- A small air cylinder pushes a foam wiping pad under paint nozzles. This part hangs the cylinder from an upright back plate.
- Datum: x from the machine's centre, y forward from the plate's face, z up from the cylinder's top.
- Cylinder: x = 143 to 283, 54 mm wide, centred at y = 169. Four M4 threads in its top at x = 169 and 203, y = 151 and 187.
- Plate: two M6 threads at x = 233, z = 24 and 72.
- A cover's flange lies on the plate outward of x = 248.
- The pad's height must be adjustable by ±2 mm, to set how hard it wipes.
- If the pad jams, the cylinder pushes along x with 60 N.
- Wet with wash liquid and paint.
- 60 a year.

The cylinder hangs 169 mm out from the plate, so the bracket is a cantilever. One piece of 2.66 mm 304, laser-cut with two bends, stands the wash and needs no welding.

A floor 60 mm wide lies on the cylinder, with four 4.5 mm holes. One wall rises from its outer edge, 20 mm high at the front and 86 at the plate, deepest where the weight bends it most. From the wall a flange turns outward, 29 mm wide, to x = 245, just inside the cover's.

Two upright slots in the flange, 6.6 mm wide with 4 mm of travel, set the pad's height.

A jammed pad twists the flange: 60 x 168 = 10 N·m. Across the slots 55 mm of its height is left, or 65 mm³, which gives about 155 MPa against a yield of 215. That holds at 60 N, so the air must stay regulated.

The model, in FreeCAD:

```python
"""Cleaner bracket. Its x and z are the brief's, but y runs backward from the rear of the plate, whose face is at y = -2.66."""

import FreeCAD as App
import Part
from FreeCAD import Vector

SHELF_T = 2.66
BEND_R = 2.7
CLEAR = {3: 3.4, 4: 4.5, 5: 5.5, 6: 6.6, 8: 9}  # clearance holes
HEAD_Y = -172
WIPE = 100
CLEANER_Z = 876
CYLINDER_SIZE = (WIPE + 40, 54, 24)
CYLINDER_HOLES = (34, 36)
CLEANER_ARM_X, CLEANER_ARM_W, CLEANER_WALL, CLEANER_FLANGE, CLEANER_BOLTS = 186, 60, (20, 86), 29, (233, (924, 972))
SIDES = (-1, 1)
SETBACK = BEND_R + SHELF_T  # from where the outer faces would meet to where the bend begins


def polygon(*points):
    """A flat face with these corners."""
    corners = [Vector(*p) for p in points]
    return Part.Face(Part.makePolygon(corners + corners[:1]))


def block(xs, ys, zs):
    return Part.makeBox(xs[1] - xs[0], ys[1] - ys[0], zs[1] - zs[0], Vector(xs[0], ys[0], zs[0]))


def grid(at, pitch):
    return [(at[0] + i * pitch[0] / 2, at[1] + k * pitch[1] / 2) for i in SIDES for k in SIDES]


def slot(x, z, length, d, depth):
    """An upright slot from y = 0 forward; length is between the centres of its ends."""
    r, low, high = d / 2, z - length / 2, z + length / 2
    wire = Part.Wire([
        Part.LineSegment(Vector(x + r, 0, low), Vector(x + r, 0, high)).toShape(),
        Part.Arc(Vector(x + r, 0, high), Vector(x, 0, high + r), Vector(x - r, 0, high)).toShape(),
        Part.LineSegment(Vector(x - r, 0, high), Vector(x - r, 0, low)).toShape(),
        Part.Arc(Vector(x - r, 0, low), Vector(x, 0, low - r), Vector(x + r, 0, low)).toShape(),
    ])
    return Part.Face(wire).extrude(Vector(0, -depth, 0))


CLEANER_SCREWS = [(CLEANER_BOLTS[0], z) for z in CLEANER_BOLTS[1]]
BRACKET_REAR = -SHELF_T - SETBACK  # where the bracket's floor ends


def wall_with_flange(x, nose, heights, flange):
    """Folds a tapered wall up from a bracket's floor, and from its rear edge a flange outward, which lies on the back plate."""
    t, s = SHELF_T, SETBACK

    section = polygon((x - s, nose, 0), (x - s, BRACKET_REAR, 0), (x - s, BRACKET_REAR, t), (x - s, nose, t))
    wall_bend = section.revolve(Vector(x - s, 0, s), Vector(0, -1, 0), 90)
    wall = polygon(
        (x, BRACKET_REAR, s), (x, nose, s), (x, nose, heights[0]), (x, BRACKET_REAR, heights[1])
    ).extrude(Vector(-t, 0, 0))

    low, high = s + 4, heights[1]
    section = polygon((x - t, BRACKET_REAR, low), (x, BRACKET_REAR, low), (x, BRACKET_REAR, high), (x - t, BRACKET_REAR, high))
    flange_bend = section.revolve(Vector(x + BEND_R, BRACKET_REAR, 0), Vector(0, 0, -1), 90)
    flat = block((x + BEND_R, x + flange), (-2 * t, -t), (low, high))
    return [wall_bend, wall, flange_bend, flat]


CYLINDER_SPOTS = grid((CLEANER_ARM_X, HEAD_Y), CYLINDER_HOLES)

x0, x1, nose = CLEANER_ARM_X - CLEANER_ARM_W / 2, CLEANER_ARM_X + CLEANER_ARM_W / 2, HEAD_Y - 30
floor = block((x0, x1 - SETBACK), (nose, BRACKET_REAR), (0, SHELF_T))
bracket = floor.multiFuse(wall_with_flange(x1, nose, CLEANER_WALL, CLEANER_FLANGE)).removeSplitter()

cuts = [Part.makeCylinder(CLEAR[4] / 2, 16, Vector(x, y, -8)) for x, y in CYLINDER_SPOTS]
# slots set how hard the pad wipes
cuts += [slot(x, z - CLEANER_Z - CYLINDER_SIZE[2], 4, CLEAR[6], 2 * SHELF_T + 1) for x, z in CLEANER_SCREWS]
bracket = bracket.cut(cuts)

result = bracket
Part.show(result)
```
